On its way to the elbow motor, a robot's 42 mm cable conduit has to pass over the levelling crank, and this piece carries it there. The crank never tilts; its outer side has an upright pad, 60 mm wide and 24 mm high, with two M6 threads 34 mm apart. Measured from the line of those threads, the conduit's clamp stands on a level seat 182 mm up and 191 mm inward, with its two M6 screws 68 mm apart and the conduit 12° off square to the crank's face, while the crank's edge beneath it reaches 32 mm up. The bracket bears only the conduit's weight and its tugging as the arm moves.

The path is a stair: up the crank's side, inward over its top, up again, and inward to the clamp. One strip of 6.35 mm mild steel with three right-angle bends does it, and needs no weld.

The first level run passes about 59 mm above the crank's edge. The second puts the clamp at its height, with the seat level so that the conduit lies in a natural arch.

The strip is 90 mm wide, because the clamp's screws are 68 mm apart and sit 12° askew. Its foot is narrowed to 60 mm to match the pad. Two M6 screws pass the foot, and the clamp's two threads are tapped straight into the plate. I cut the outline by laser, and drill and tap in a jig after bending, so that both ends fit in spite of three bends' scatter.

The part in OpenSCAD (millimetres):

```openscad
// Conduit bracket, as it stands on the crank: X outward, Z up.
//
// The crank's pad has its face at X = 307 and the line of its threads at Z = 209.

$fn = 96;

EPS = 0.1;
CLEAR_M6 = 6.6;
TAP_M6 = 6;  // the thread's major diameter
CRANK_NEAR = 305;
CLAMP_EARS = 34;
BRACKET_T = 6.35;
BRACKET_R = 7;
BRACKET_W = 90;
ARCH_FOOT = [60, 65];
ARCH_SCREWS = [for (y = [-17, 17]) [209, y]];  // Z, Y
ARCH_CLAMP = 116;
ARCH_TURN = -12;
ARCH_PATH = [[CRANK_NEAR + 2, 197], [CRANK_NEAR + 2, 300], [165, 300], [165, 385], [90, 385]];  // X, Z

function unit(v) = v / norm(v);
function left(v) = [-v.y, v.x];
function reversed(list) = [for (k = [len(list) - 1 : -1 : 0]) list[k]];

// A quarter bend at p, between the directions u back and v onward along the path.
function bend(p, u, v, across, thickness, radius) =
    let (
        to_left = cross(-u, v) > 0,
        centre = p + (u + v) * (to_left ? radius + thickness : radius),
        r = to_left ? radius + thickness - across : radius + across,
        steps = ceil($fn / 4)
    )
    [for (k = [0 : steps]) centre - r * (v * cos(90 * k / steps) + u * sin(90 * k / steps))];

// One side of a bent strip, at a distance across to the left of its path.
function strip_side(path, across, thickness, radius) =
    let (last = len(path) - 1)
    concat(
        [path[0] + across * left(unit(path[1] - path[0]))],
        [for (k = [1 : last - 1])
            each bend(path[k], unit(path[k - 1] - path[k]), unit(path[k + 1] - path[k]), across, thickness, radius)],
        [path[last] + across * left(unit(path[last] - path[last - 1]))]
    );

// The section of a bent strip whose metal lies to the left of a path with square bends.
module folded(path, thickness, radius) {
    polygon(concat(
        strip_side(path, 0, thickness, radius),
        reversed(strip_side(path, thickness, thickness, radius))
    ));
}

// A strip bent along a path in X and Z.
module strip(path, width, thickness = BRACKET_T, radius = BRACKET_R) {
    rotate([90, 0, 0])
        linear_extrude(width, center = true)
            folded(path, thickness, radius);
}

module conduit_bracket_holes() {
    // foot
    for (screw = ARCH_SCREWS)
        translate([ARCH_PATH[0].x - 1, screw[1], screw[0]])
            rotate([0, 90, 0])
                cylinder(h = BRACKET_T + 2, d = CLEAR_M6);

    // clamp
    translate([ARCH_CLAMP, 0, ARCH_PATH[4].y - 1])
        for (turn = [90, 270])
            rotate(turn + ARCH_TURN)
                translate([CLAMP_EARS, 0, 0])
                    cylinder(h = BRACKET_T + 2, d = TAP_M6);
}

difference() {
    strip(reversed(ARCH_PATH), BRACKET_W);
    conduit_bracket_holes();
    for (way = [-1, 1])
        translate([ARCH_PATH[0].x, way * (ARCH_FOOT[0] / 2 + 10), ARCH_PATH[0].y])
            cube([20, 20, 2 * ARCH_FOOT[1]], center = true);
}
```
